A welding robot's head turns ±170° on its base. If the controller fails, this part stops it, and gives way before the castings do.

- The base's rim is the datum plane. A recess in it is 76.3 mm long, square to the radius, and 20 mm deep. Its floor has two M6 threads 54 mm apart, on a line 132 mm out from the turning axis.
- The head's dog is 18 mm wide. Its underside passes 25 mm above the rim. With the head at 0°, it stands opposite the recess.
- Contact must come between 170° and 175°, from either side.
- A cable guard sweeps out to a radius of 124 mm, and the head's inner wall starts at 145 mm.
- It must bend at less than 15 kN, and be replaceable from above.
- Oil mist and dust; 1,500 a year.

The part has to be the weakest link, and cheap to replace. I laser cut it from 12 mm S235, which bends a long way before it breaks, then drill it for its screws and oil it.

The finger is 16 mm wide. It meets the 18 mm dog with its inner edge, at a radius of 126 mm, 8° short of opposite, so at 172° both ways. It stands 39 mm above the rim, so the dog bears on its top 14 mm. The narrow section starts above the 5 mm root fillets. As the finger leans away, only the dog's lower edge bears on it, 20 mm above the start of that section. At the least yield of S235 it folds at 12 × 16² / 4 × 235 / 20 = 9.0 kN.

But such plate can yield at 350 MPa, and that sets the width. The finger then folds at 12 × 16² / 4 × 350 / 20 = 13.4 kN, under the limit of 15 kN. One 18 mm wide would take 17 kN, 2 kN over it.

The foot, 76 by 20 mm, fills the recess, so its ends take the side force. The two M6 screws only resist tipping, at about 9 kN on the far one. The 12 mm thickness runs from 126 to 138 mm radius, clear of guard and wall.

The part in FreeCAD (millimetres):

```python
"""Stop finger. A mild steel finger on a foot that is let into the base.

z = 0 is the foot's underside, so the base's rim lies at z = 20. x runs along the recess, and y = 0 is 132 from the turning axis.
BASE_TOP, top and dog_z are heights above the robot's floor."""

import FreeCAD as App
import Part
from FreeCAD import Vector

CLEAR = {3: 3.4, 4: 4.5, 5: 5.5, 6: 6.6, 8: 9, 10: 11, 12: 13.5, 16: 18}
BASE_TOP = 161
S_STOP = dict(r=126, thick=12, foot=76, foot_h=20, screws=54, finger=16, top=200, dog=18, dog_z=186)  # they meet at 172 degrees


def screw_holes(points, m, depth):
    """Clearance holes below the seats of screw heads."""
    return [Part.makeCylinder(CLEAR[m] / 2, depth + 1, p, Vector(0, 0, -1)) for p in points]


STOP_SEAT = Vector(0, -S_STOP["r"] - S_STOP["thick"] / 2, BASE_TOP - S_STOP["foot_h"])
STOP_SCREWS = [Vector(hand * S_STOP["screws"] / 2, 0, S_STOP["foot_h"]) for hand in (1, -1)]


def stop_finger_blank():
    """In the base's x and z, from the seat."""
    s = S_STOP
    half, finger, top = s["foot"] / 2, s["finger"] / 2, s["top"] - STOP_SEAT.z
    foot_h, thick = s["foot_h"], s["thick"]
    corners = [(-half, 0), (half, 0), (half, foot_h), (finger, foot_h), (finger, top), (-finger, top), (-finger, foot_h), (-half, foot_h)]
    points = [Vector(x, -thick / 2, z) for x, z in corners]
    blank = Part.Face(Part.makePolygon(points + points[:1])).extrude(Vector(0, thick, 0))
    for z, radius in ((foot_h, 5), (top, 2)):
        edges = [e for e in blank.Edges
                 if abs(abs(e.CenterOfMass.x) - finger) < 1e-4 and abs(e.CenterOfMass.z - z) < 1e-4]
        blank = blank.makeFillet(radius, edges)
    return blank


stop = stop_finger_blank()
for hole in screw_holes(STOP_SCREWS, 6, S_STOP["foot_h"]):
    stop = stop.cut(hole)

result = stop
Part.show(result)
```
